A blade fuse plugs into a clip made of two facing contact jaws, one on each side of a copper strap. This is the jaw; both sides use the same piece. Distances run forward from the rear rivet.

- Strap: 4 mm thick, ends at 16.8 mm.
- Rivets: 3 mm, at 0 and 6.6 mm.
- Fuse blade: 6 mm thick, 15 mm deep, its rear edge at 16.8 mm; pushed in from the front.
- Free opening between the jaws 3 to 5 mm.
- About 11 mm of the fuse blade's length is free for contact.
- A separate spring clip presses each jaw inward with 90 N at 22.8 mm and must locate there, in 2.7 mm holes.
- A housing rib leaves 1.6 mm beside the strap from 9.5 to 11 mm.
- Current 62.5 A a jaw, continuous, in a warm enclosure.
- Quantity: 240,000 a year.

The jaw has to be conductor and spring at once, and stay springy when warm. Plain copper relaxes, so I use age-hardened CuCr1Zr strip, cropped and formed in a multi-slide tool, then silvered.

The strip is 1.5 mm thick, which passes the housing rib, and 11.5 mm wide: 17.25 mm² carries 62.5 A at 3.6 A/mm². Bends have an inside radius of one thickness.

From the flat, riveted root the strip joggles outward, then the arm leans back in by 2.5°. The pair therefore pinches the fuse blade on one line near the front, far from the rivets, with a free opening of just under 5 mm. The last 3 mm are bent outward by 20° from the arm to lead the blade in.

A half-sheared pip, 2.5 mm across and 0.8 mm high, stands on the outside of the arm at 22.8 mm. The spring clip's hole snaps over it, so the clip needs no fastener.

The model, in build123d:

```python
"""Clip jaw.

X runs forward from the strip's rear end, 4.7 mm behind the rear rivet; Z runs outward from the strap's face.
JAW_RIVETS and CLIP_AT[0] count from a point STRAP_BACK behind that end.
"""

from math import cos, radians, sin
from build123d import *

DRAFT = 0.5
RIVET_D = 3
KNIFE = 4
JAW_GAP = 4.95
STRAP_BACK = 51.5
JAW, JAW_WIDTH, JAW_RADIUS, JAW_RIVETS, JOGGLE, FLARE = 1.5, 11.5, 1.5, (56.2, 62.8), 20, 20
JAW_ARM, JAW_LEAN = 13.5, 2.5  # the jaws lean in and grip the fuse's blade on one line, far from the rivets
JOGGLE_RISE = (JAW_GAP - KNIFE) / 2 + JAW_ARM * sin(radians(JAW_LEAN))
JOGGLE_RUN = (JOGGLE_RISE - (2 * JAW_RADIUS + JAW) * (1 - cos(radians(JOGGLE)))) / sin(radians(JOGGLE))
JAW_PATH = [(15.6, JOGGLE), (JOGGLE_RUN, -JOGGLE - JAW_LEAN), (JAW_ARM, FLARE), (3, 0)]  # straight, then bend
CLIP_AT = (79, 30.5)
PIP_D, PIP, PIP_ALONG = 2.5, 0.8, 8  # the clip spring snaps over a half-shear on the arm of each jaw
PIP_RISE = JOGGLE_RISE - PIP_ALONG * sin(radians(JAW_LEAN))


def disc(diameter, *centres):
    with BuildSketch() as sketch:
        with Locations(*centres or [(0, 0)]):
            Circle(diameter / 2)
    return sketch.sketch


def prism(sketch, start, end, angle=DRAFT):
    """The sketch extruded along Z from start to end, narrowing by the draft angle."""
    root = Plane((0, 0, start), z_dir=(0, 0, end - start))
    solids = [Solid.extrude(Pos(Z=start) * face, (0, 0, end - start)) for face in sketch.faces()]
    return Part([s.draft(s.faces() - s.faces().filter_by(Plane.XY), root, angle) if angle else s for s in solids])


def pad(sketch, start, end, angle=DRAFT, on=Plane.XY):
    add(on * prism(sketch, start, end, angle))


def pocket(sketch, start, end, angle=DRAFT, on=Plane.XY):
    add(on * prism(sketch, start, end, angle), mode=Mode.SUBTRACT)


def bent_strip(path, radius, thickness, width):
    """A strip that starts along X on the XY plane and bends toward Z."""
    with BuildPart() as strip:
        with BuildLine():
            at, way = Vector(0, thickness / 2), Vector(1, 0)
            for straight, angle in path:
                at = Line(at, at + way * straight) @ 1
                if angle:
                    turned = way.rotate(Axis.Z, angle)
                    chord = 2 * (radius + thickness / 2) * sin(radians(abs(angle) / 2))
                    at, way = TangentArc(at, at + (way + turned).normalized() * chord, tangent=way) @ 1, turned
        with BuildSketch(Plane.YZ):
            Rectangle(thickness, width, align=(Align.MIN, Align.CENTER))
        add(sweep(mode=Mode.PRIVATE), rotation=(90, 0, 0))
    return strip.part


with BuildPart() as jaw:
    add(bent_strip(JAW_PATH, JAW_RADIUS, JAW, JAW_WIDTH))
    pocket(disc(RIVET_D + 0.1, *[(depth - STRAP_BACK, 0) for depth in JAW_RIVETS]), 0, JAW, 0)
    arm = Plane(Pos(CLIP_AT[0] - STRAP_BACK, 0, PIP_RISE) * Rot(Y=JAW_LEAN))
    pad(disc(PIP_D), PIP, JAW + PIP, 0, arm)
    pocket(disc(PIP_D), -PIP, PIP, 0, arm)

result = jaw.part
```
